A road wheel of a child's car plugs onto this piece, which a gear below turns at up to 140 rpm. Torque is 13 N m for moments and 27 N m for 3 s at stall. It works outdoors, partly exposed.

Heights are from the gap floors between the gear's five dogs. Those dogs are 6 mm high, equally spaced, between radii of 17.6 and 21.4 mm. Each spans 36 degrees, less 0.02 mm a side at its root and 0.13 mm at its tip, with 1 mm roundings at the root and 1 mm chamfers at the tip. A gate's stub, under 1.2 mm high, may stand on each tip; the gap floors have notches 4 mm wide and 1.2 mm deep for stubs on this piece's dogs. Inside is a fixed, greased journal, 34.8 mm at zero and 34.4 mm at 19. Another gear, up to 10 mm high, comes within 24 mm of the axis. The case's roof has its underside at 18 mm, an opening of 67 mm, and a ring of 73 mm bore hanging down to 15.3. The roof must hold this piece in.

The wheel's socket takes five lobes from 17.7 to 31.7 mm: 63.6 mm over the tips, 44 mm at the roots, four valleys flat and one round. Quantity: 100,000 a year.

Three things are stacked here: dogs for the gear, a flange to stay in the case, and lobes for the wheel. All of them leave a two-part mould in one direction, so this is a single moulding. PA6 takes the knocks of a wheel being pushed on and spun.

The hub is 43 mm across, which passes the neighbouring gear, and five dogs at its foot fit between the gear's with about 0.15 mm a side. Their roots are rounded to 1 mm and their tips chamfered to clear the partner's roundings.

The flange is 71 mm across and 2.4 mm thick. It reaches 2 mm under the roof on every side and keeps 1 mm from the ring, which leaves room for damp nylon to grow.

At 13 N m each lobe takes about 100 N at 27 mm radius. The lobes are hollow with 2.6 mm walls, since solid ones would sink. The bore tapers by 0.6 degrees with the journal, 0.15 mm clear a side.

The model, in build123d:

```python
"""Coupling. Its axis is Z, lobes up; the gear's gap floors, from which the brief's heights run, lie at z = 31 (DOG_Z)."""

import math
from build123d import *

WALL = 2
DRAFT = 1
FINE_DRAFT = 0.6  # the journal and the bore that runs on it
LEAD_IN = 0.5


def polar(radius, angle):
    return Vector(radius, 0).rotate(Axis.Z, angle)


def lean(height, draft=DRAFT):
    return height * math.tan(math.radians(draft))


DRUM_Z = 51
OPENING_D = 67
PAD_DRAFT = 5
JOURNAL_R, JOURNAL_Z = 17.2, 50
OUT_END_PLAY = 0.3
JOURNAL_PLAY = 0.15  # a side
OUT_HUB_R = 21.5
DOG_Z, DOG_H, DOG_PLAY = 31, 6, 0.15  # face dogs between output gear and coupling, with their play a side
DOG_ROOT_R = 1  # the dogs' tips have a chamfer of the same size, which clears it and leads them in
RELIEF_W, RELIEF_DEPTH = 4, 1.2  # a notch in each gap's floor clears the gate's stub on the dog that seats there
LOBES = 5
LOBE_TIP_R, LOBE_ROOT_R, VALLEY_APEX_R, VALLEY_ANGLE = 31.8, 22, 18, 82
LOBE_WALL, LOBE_H = 2.6, 14
VALLEY_FILLET, ROUND_VALLEY_R = 2.5, 7  # four valleys have a flat root, the fifth a round one
LOBE_TIP_FILLET, LOBE_EDGE_R, LOBE_FOOT_R = 0.9, 0.4, 0.5
FLANGE_R, FLANGE_T = 35.5, 2.4
FLANGE_Z = DRUM_Z - WALL - OUT_END_PLAY
COLLAR_R = 20
EJECTOR_D, EJECTOR_R, EJECTOR_DEPTH = 6, 25, 0.2  # an ejector's seat in each lobe
ORIGIN = Vector()  # the output's axis
UP = Align.CENTER, Align.CENTER, Align.MIN


def level(z):
    return Plane.XY.offset(z)


def boss(at, radius, root_z, tip_z, draft=DRAFT, edge=0):
    """A round boss or core pin that narrows from its root to its tip, upward or downward."""
    height = abs(tip_z - root_z)
    with BuildPart(Plane(origin=(at.X, at.Y, root_z), x_dir=(1, 0, 0), z_dir=(0, 0, tip_z - root_z))) as cone:
        if draft:
            Cone(radius, radius - lean(height, draft), height, align=UP)
        else:
            Cylinder(radius, height, align=UP)
        if edge:
            fillet(cone.faces().sort_by(Axis.Z)[-1 if tip_z > root_z else 0].edges(), edge)
    return cone.part


def prism(outline, root_z, tip_z, draft=DRAFT, edge=0):
    """An outline extruded with draft from its root to its tip, upward or downward; edge rounds the tip."""
    with BuildPart() as solid:
        with BuildSketch(level(root_z)):
            add(outline)
        extrude(amount=abs(tip_z - root_z), taper=draft)
        if edge:
            fillet(solid.edges().group_by(Axis.Z)[-1], edge)
        if tip_z < root_z:
            mirror(about=level(root_z), mode=Mode.REPLACE)
    return solid.part


def hole(at, diameter, mouth_z, end_z, draft=0, lead=LEAD_IN):
    """The room of a cored hole, with a 45 degree lead-in at its mouth."""
    radius, way = diameter / 2, math.copysign(1, end_z - mouth_z)
    mouth = [(radius + lead, mouth_z), (radius - lean(lead, draft), mouth_z + way * lead)] if lead else [(radius, mouth_z)]
    with BuildPart() as pin:
        with BuildSketch(Plane.XZ):
            Polygon((0, mouth_z), *mouth, (radius - lean(abs(end_z - mouth_z), draft), end_z), (0, end_z), align=None)
        revolve(axis=Axis.Z)
    return Pos(at) * pin.part


def journal_r(z):
    return JOURNAL_R + lean(JOURNAL_Z - z, FINE_DRAFT)


def dog_gaps(mouth_z, floor_z, turn):
    """The five gaps between the dogs that join the output gear and the coupling, their chamfered mouths, and the notches in their floors."""
    half, inner, outer, way = 90 / LOBES, JOURNAL_R - WALL, OUT_HUB_R + 2 * WALL, math.copysign(1, floor_z - mouth_z)
    with BuildSketch() as plan:
        with PolarLocations(0, LOBES, turn):
            Polygon(polar(inner, -half), polar(outer, -half), polar(outer, half), polar(inner, half), align=None)
        offset(amount=(DOG_PLAY + lean(DOG_H)) / 2, kind=Kind.INTERSECTION)
    with BuildSketch() as mouths:
        add(plan.sketch)
        offset(amount=DOG_ROOT_R, kind=Kind.INTERSECTION)
    with BuildSketch() as notches:
        with PolarLocations(JOURNAL_R + WALL, LOBES, turn):
            Rectangle(3 * WALL, RELIEF_W)
    return [prism(plan.sketch, mouth_z, floor_z, edge=DOG_ROOT_R), prism(mouths.sketch, mouth_z, mouth_z + way * 2 * DOG_ROOT_R, draft=45),
            prism(notches.sketch, floor_z, floor_z + way * RELIEF_DEPTH, PAD_DRAFT)]


def journal_bore(low, high):
    return hole(ORIGIN, 2 * (journal_r(low) + JOURNAL_PLAY), low, high, FINE_DRAFT)


def valley(flat, inset):
    """The notch between two lobes, opening toward +x."""
    radius = VALLEY_FILLET if flat else ROUND_VALLEY_R
    with BuildSketch() as plan:
        apex = Vector(VALLEY_APEX_R, 0)
        Polygon(apex, apex + polar(2 * LOBE_TIP_R, -VALLEY_ANGLE / 2), apex + polar(2 * LOBE_TIP_R, VALLEY_ANGLE / 2), align=None)
        if flat:
            Circle(LOBE_ROOT_R, mode=Mode.SUBTRACT)
        offset(amount=-radius)
        offset(amount=radius + inset)
    return plan.sketch


def lobe_outline(inset=0):
    """Five lobes, the first on +x; with an inset, the hollow inside them."""
    with BuildSketch() as plan:
        Circle(LOBE_TIP_R - inset)
        for k in range(LOBES):
            add(valley(k > 0, inset), rotation=(k - 0.5) * 360 / LOBES, mode=Mode.SUBTRACT)
        offset(amount=-LOBE_TIP_FILLET)
        offset(amount=LOBE_TIP_FILLET)
    return plan.sketch


top, under = FLANGE_Z + LOBE_H, FLANGE_Z - FLANGE_T
with BuildPart() as coupling:
    add(prism(lobe_outline(), FLANGE_Z, top))
    add(prism(lobe_outline(LOBE_WALL), top, FLANGE_Z), mode=Mode.SUBTRACT)
    fillet(coupling.faces().sort_by(Axis.Z)[-1].edges(), LOBE_EDGE_R)
    add([boss(ORIGIN, FLANGE_R, under, FLANGE_Z), boss(ORIGIN, OUT_HUB_R, under, DOG_Z)])
    roots = coupling.edges().filter_by_position(Axis.Z, under - 0.01, FLANGE_Z + 0.01).filter_by(lambda edge: math.hypot((edge @ 0).X, (edge @ 0).Y) < OPENING_D / 2)
    fillet(roots, LOBE_FOOT_R)
    add(boss(ORIGIN, COLLAR_R, FLANGE_Z, JOURNAL_Z))
    add(journal_bore(DOG_Z, JOURNAL_Z), mode=Mode.SUBTRACT)
    add(dog_gaps(DOG_Z, DOG_Z + DOG_H, 180 / LOBES), mode=Mode.SUBTRACT)
    with BuildSketch(level(FLANGE_Z)):
        with PolarLocations(EJECTOR_R, LOBES):
            Circle(EJECTOR_D / 2)
    extrude(amount=-EJECTOR_DEPTH, mode=Mode.SUBTRACT)

result = coupling.part
```
